- The surface on which a restaurant robot carries dishes: 10 kg, and a 340 mm plate must lie flat.
- Datum: the tray's middle, at its lowest edge; y rearward.
- It stands between two covers whose faces are 419 mm apart along y. Across, stay within 480 mm.
- It rests on a steel frame whose top is at z = 10: two rails 20 mm wide at x = ±60, running out to both covers, and two crossbars 24 mm wide at y = ±135, 356 mm long.
- A sheet 2 mm thick closes it from below. Its six 2.9 mm screws come up at (±165, ±135), where the crossbars have 8 mm holes for the screws' bosses, and at (±186, 0).
- Each side has a light, 230 mm long and up to 13 mm high, centred at y = 30. Its cable, 2 mm thick, comes in from the rear beside the rail, at x = ±73.5 and z = 6.
- Dishes mustn't slide off sideways or to the rear. Soup, daily wiping.
- 4,000 a year.

At 4,000 a year one mould pays, and it forms rim, lip and bosses together. ABS wipes clean and is tough enough, since the steel frame carries the load.

The plan is 436 × 418 mm, which leaves 0.5 mm to each cover. The floor is 3 mm thick with its top at z = 13, so it lies directly on the frame.

A low rim and a lip at the rear keep dishes on. The rim runs all round at z = 22, and the lip rises from it to 27. They leave a flat floor 386 mm wide and 368 mm long, enough for the 340 mm plate. Humps over the lights alone, from y = -92 to 151, with a lip between x = ±137, would let a cup or a small bowl of soup slide off over the front 117 mm of each side and over the rear corners. The two front ribs, at y = -170, end at x = ±170 instead of ±189 like the others, or their tips would hang free under the rim's hollow and lock the part in the mould. The rim stands over the lights, whose windows are notches open below, like those for the rails. Nothing then needs a slide in the mould.

Ten ribs, 1.8 mm thick, stiffen the floor outside the rails. Six bosses take the sheet's screws. The sides lean 2° for draft, and the inner corners are rounded.

The part in CadQuery (millimetres):

```python
"""Tray top. Its middle lies at y = TRAY_Y, so the origin is 12.5 mm ahead of the brief's datum."""

import math
import cadquery as cq

WALL = 3
SIDES = (-1, 1)
TRAY_PLAN, TRAY_Y = (218, 209, 145, 142, 63), 12.5
TRAY_H = 13
TRAY_DRAFT = 2
TRAY_RIM_H = 22  # the rim runs all round, so that no dish slides off at a corner
TRAY_LIP = [(185, 2), (75, 27)]  # the foot and the shoulder of its +x half
TRAY_LIP_R = 120
TRAY_LENS = [(-115, -4), (115, -4), (114, 3), (84, TRAY_H), (-84, TRAY_H), (-114, 3)]
TRAY_LENS_R = 80
TRAY_LENS_TURN = 1.6
TRAY_ROWS = [(0, 0), (40, 40 * math.tan(math.radians(TRAY_DRAFT)))]
LIP_BLEND = 20  # inside, where the lip rises from the rim
SMALL_PILOT = 2.3
both = lambda *spots: [(s * x, y) for x, y in spots for s in SIDES]
TUBE_X = 60
TRAY_SHEET = 2
RAIL_T = 8
RAIL_W = 20
CROSSBAR_YS = (TRAY_Y - 135, TRAY_Y + 135)
TRAY_SCREWS = both(*((165, y) for y in CROSSBAR_YS), (186, TRAY_Y))


def slope(degrees):
    return math.tan(math.radians(degrees))


def bulge(half, sag):
    """How far a side's centre of curvature lies from the corner's."""
    return (half**2 + sag**2) / (2 * sag)


def centres(plan):
    """The centres of a plan's +x side and of its +y end."""
    w, l, cx, cy, r = plan
    return cq.Vector(w - r - bulge(cy, w - cx - r), 0), cq.Vector(0, l - r - bulge(cx, l - cy - r))


def outline(plan, inset, y, z):
    """A plan as a wire: four flat arcs and four corners, all tangent."""
    w, l, cx, cy, r = plan
    corner = cq.Vector(cx, cy)
    ways = [(corner - centre).normalized() for centre in centres(plan)]
    a, m, b = (corner + way.normalized() * (r - inset) for way in (ways[0], ways[0] + ways[1], ways[1]))
    at = lambda p, sx, sy: (p.x * sx, p.y * sy)
    ring = [at(a, 1, -1), (w - inset, 0), at(a, 1, 1), at(m, 1, 1), at(b, 1, 1), (0, l - inset), at(b, -1, 1), at(m, -1, 1),
            at(a, -1, 1), (inset - w, 0), at(a, -1, -1), at(m, -1, -1), at(b, -1, -1), (0, inset - l), at(b, 1, -1), at(m, 1, -1), at(a, 1, -1)]
    path = cq.Workplane("XY", origin=(0, y, z)).moveTo(*ring[0])
    for k in range(1, 16, 2):
        path = path.threePointArc(ring[k], ring[k + 1])
    return path.wire().val()


def stack(plan, rows, t=0, y=0):
    """A plan lofted between two rows, t under the skin; the open ends run past by t."""
    (z0, inset0), (z1, inset1) = rows
    k = (inset1 - inset0) / (z1 - z0)
    c = inset0 - k * z0 + t * math.hypot(1, k)
    wires = [outline(plan, k * z + c, y, z) for z in (z0 - t, z1 + t)]
    return cq.Workplane(obj=cq.Solid.makeLoft(wires, True))


def tray_lip(t=0):
    """The lip's bar at the rear, t under the skin."""
    (x0, z0), (x1, z1) = TRAY_LIP
    half = math.atan2(z1 - z0, x0 - x1) / 2
    x0, z0 = x0 - t / math.tan(half), z0 + t
    x1, z1 = x1 - t * math.tan(half), z1 - t
    return (
        cq.Workplane("XZ", origin=(0, 100, 0))
        .polyline([(-x0, z0), (x0, z0), (x1, z1), (-x1, z1)])
        .close()
        .extrude(-150)
        .edges("|Y and >Z")
        .fillet(TRAY_LIP_R - t)
    )


def tray_body(t=0):
    """A tray: flat, with a rim all round and a lip at the rear."""
    basin = stack(TRAY_PLAN, [(TRAY_H - 10, 31), (TRAY_H + 25, 10)], -t, y=TRAY_Y)
    floor = cq.Workplane("XY", origin=(0, 0, -10)).box(520, 520, TRAY_H - t + 10, centered=(True, True, False))
    return (
        cq.Workplane("XY")
        .box(510, 510, TRAY_RIM_H - t, centered=(True, True, False))
        .union(tray_lip(t))
        .cut(basin)
        .union(floor)
        .intersect(stack(TRAY_PLAN, TRAY_ROWS, t, y=TRAY_Y))
    )


def tray_notches():
    """Open below: the windows of the lenses, and the ways for the rails and the light cables."""
    notches = []
    x0 = TUBE_X - RAIL_W / 2 - 0.5
    for y, wide in ((TRAY_Y - TRAY_PLAN[1], 0), (TRAY_Y + TRAY_PLAN[1] + 4, 10)):
        x1 = TUBE_X + RAIL_W / 2 + 0.5 + wide
        notch = [(x0 - 0.5, -4), (x1 + 0.5, -4), (x1, TRAY_H - WALL), (x0, TRAY_H - WALL)]
        for s in SIDES:
            notches.append(
                cq.Workplane("XZ", origin=(0, y, 0))
                .polyline([(s * x, z) for x, z in notch])
                .close()
                .extrude(14, both=True)
            )
    lens = (
        cq.Workplane("YZ", origin=(TRAY_PLAN[0] - 14, 0, 0))
        .polyline(TRAY_LENS)
        .close()
        .extrude(24)
        .edges("|X and >Z")
        .fillet(TRAY_LENS_R)
    )
    side_x = centres(TRAY_PLAN)[0].x
    for s in SIDES:
        notches.append(
            lens.rotate((side_x, 0, 0), (side_x, 0, 1), s * TRAY_LENS_TURN)
            .rotate((0, 0, 0), (0, 0, 1), 90 - 90 * s)
            .translate((0, TRAY_Y, 0))
        )
    return notches


def tray_room():
    """The room under a tray's top, rounded along both upper edges of the hollow in the rim and the lip."""
    blended = tray_body(WALL).edges("|Y").edges("<Z").fillet(LIP_BLEND)

    def upper(edge):
        # the straight edges across the rim are smooth, and have no extent in x
        box = edge.BoundingBox()
        return box.zmin > TRAY_RIM_H - WALL - 0.5 and box.xlen > 1

    return blended.edges().filter(upper).fillet(WALL / 2)


def make_tray_top():
    ceiling = TRAY_H - WALL
    part = tray_body().edges().filter(lambda e: abs(e.Center().z - TRAY_H) < 0.01).fillet(WALL / 2)
    part = part.cut(tray_room())
    for notch in tray_notches():
        part = part.cut(notch)

    rib_h = ceiling + 1 - TRAY_SHEET
    narrowing = 2 * rib_h * slope(1)
    for x, y in both((124.5, TRAY_Y - 170), *((134, TRAY_Y + v) for v in (-85, -30, 30, 85))):  # ribs, from x = 79; the front two end short of the rim's hollow
        length = 2 * (abs(x) - 79)
        part = part.union(
            cq.Workplane("XY", origin=(x, y, ceiling + 1))
            .rect(length, 1.8)
            .workplane(offset=-rib_h)
            .rect(length - narrowing, 1.8 - narrowing)
            .loft(ruled=True)
        )

    # bosses, 6.6 across at the tip, growing by their draft toward the wall
    boss = cq.Solid.makeCone(3.3, 3.3 + (RAIL_T + 1) * slope(1), RAIL_T + 1)
    screws = cq.Workplane("XY", origin=(0, 0, TRAY_SHEET)).pushPoints(TRAY_SCREWS)
    part = part.union(screws.eachpoint(lambda loc: boss.moved(loc), True))
    pilots = (
        cq.Workplane("XY", origin=(0, 0, TRAY_SHEET))
        .pushPoints(TRAY_SCREWS)
        .circle(SMALL_PILOT / 2)
        .extrude(RAIL_T + 0.5)
    )
    return part.cut(pilots)


result = make_tray_top()
```
